A satellite receiver with a built-in compass stands on a thin mast above a drone. This fitting joins the two.

It must:
- hold the top of a phenolic tube, 8 mm outside and 6 mm inside, without splitting it;
- carry a round plate, 44 mm across and 1.5 mm thick, square to the tube, by one M3 x 8 screw on the tube's axis, which the receiver covers once it is glued to the plate;
- let the receiver be turned to the aircraft's heading, then locked, and come off again for service;
- bear about 45 g at 3 g in any direction, besides vibration from the rotors;
- add little mass, since it sits high;
- leave the receiver's lead free to run down outside.

The fitting is used outdoors in dry weather. 200 are needed a year.

Heading has to be set and then locked, so I clamp the tube instead of gluing or pinning it. A clamp that closes all round also spares the laminate, which a set screw's point could split.

The body is 6061, milled, 11 mm in diameter and 29 mm long. An 8.05 mm bore takes 17.5 mm of tube, more than twice its diameter, so the plate stays square. The wall there is about 1.5 mm, thin enough to close. A 1 mm saw cut opens one side of the bore, and an M2.5 screw in a lug at the lower end draws it shut. The lug is only 9 mm high and rounded at its ends.

The top has an M3 thread 7.5 mm deep on the axis; the screw uses 6.5 mm. More than 2 mm of solid metal remains between its drill point and the bore. The receiver hides this screw for good, so it is set with medium threadlocker. The clamp screw gets the same once the heading is set: it has no lock nut against the rotors' vibration, and a hexagon key still undoes it for service.

Both screws are A4 stainless. Ordinary steel would disturb the compass, above all in the M3 screw right under it. Most of the drone's other screws of these two sizes are blackened steel, so this pair is packed with the fitting. Threadlocker sets slowly on stainless steel, so its activator goes on the threads first.

CAD program (CadQuery, mm):

```python
"""Mast head. Both its screws are A4 stainless, for the compass above."""

import math
import cadquery as cq

PITCH = {2.5: 0.45, 3: 0.5}
CLEAR = {2.5: 2.7, 3: 3.2}
THREAD_DEPTH = {2.5: 5.5, 3: 7.5}
DRILL_PAST = 1.2  # full diameter of the tap drill under a blind thread
DRILL_POINT = 140
LEAD_IN = 0.4
SLIT, SAW_D = 1, 40  # the slit of the metal clamps, and the saw that leaves its round end
MAST_BORE = 8.05
MAST_IN = 17.5
HEAD_D, HEAD_L, HEAD_LUG, HEAD_SCREW, HEAD_SAW = 11, 29, (10.5, 8, 9), (-7.6, 4.5), (-23.3, 7)
HEAD_LUG_R = 3


def turned(points):
    """A half section (radius, z), revolved about Z."""
    return cq.Workplane("XZ").polyline(points).close().revolve(360, (0, 0, 0), (0, 1, 0))


def tap_hole(d, depth=None):
    """A blind thread down from z = 0, with its tap drill's hole and point."""
    depth, core = depth or THREAD_DEPTH[d], (d - PITCH[d]) / 2
    floor = -depth - DRILL_PAST
    point = floor - core / math.tan(math.radians(DRILL_POINT / 2))
    return turned([(0, 0), (d / 2, 0), (d / 2, -depth), (core, -depth), (core, floor), (0, point)])


def seat(d, depth):
    """A flat-bottomed bore down from z = 0, with its lead-in."""
    return turned([(0, 0), (d / 2 + LEAD_IN, 0), (d / 2, -LEAD_IN), (d / 2, -depth), (0, -depth)])


lug = (
    cq.Workplane("XY")
    .circle(HEAD_D / 2)
    .extrude(HEAD_LUG[2])
    .union(
        cq.Workplane("XY")
        .box(*HEAD_LUG, centered=(False, True, False))
        .translate((-HEAD_LUG[0], 0, 0))
    )
    .edges("|Z")
    .edges(cq.selectors.BoxSelector((-HEAD_D / 2, -HEAD_D, 0), (-1, HEAD_D, HEAD_LUG[2])))
    .fillet(2.1)
    .faces("<X")
    .edges("|Y")
    .fillet(HEAD_LUG_R)
)

slit = (
    cq.Workplane("XZ")
    .center(HEAD_SAW[0], HEAD_SAW[1] - 20)
    .slot2D(40 + SAW_D, SAW_D, 90)
    .extrude(SLIT / 2, both=True)
)

head = (
    cq.Workplane("XY")
    .circle(HEAD_D / 2)
    .extrude(HEAD_L)
    .union(lug)
    .cut(seat(MAST_BORE, MAST_IN).rotate((0, 0, 0), (1, 0, 0), 180))
    .cut(tap_hole(3).translate((0, 0, HEAD_L)))
    .cut(slit)
)
for d, way in ((CLEAR[2.5], 1), (2.5, -1)):
    head = head.cut(
        cq.Workplane("XZ").center(*HEAD_SCREW).circle(d / 2).extrude(way * HEAD_D)
    )

result = head
```
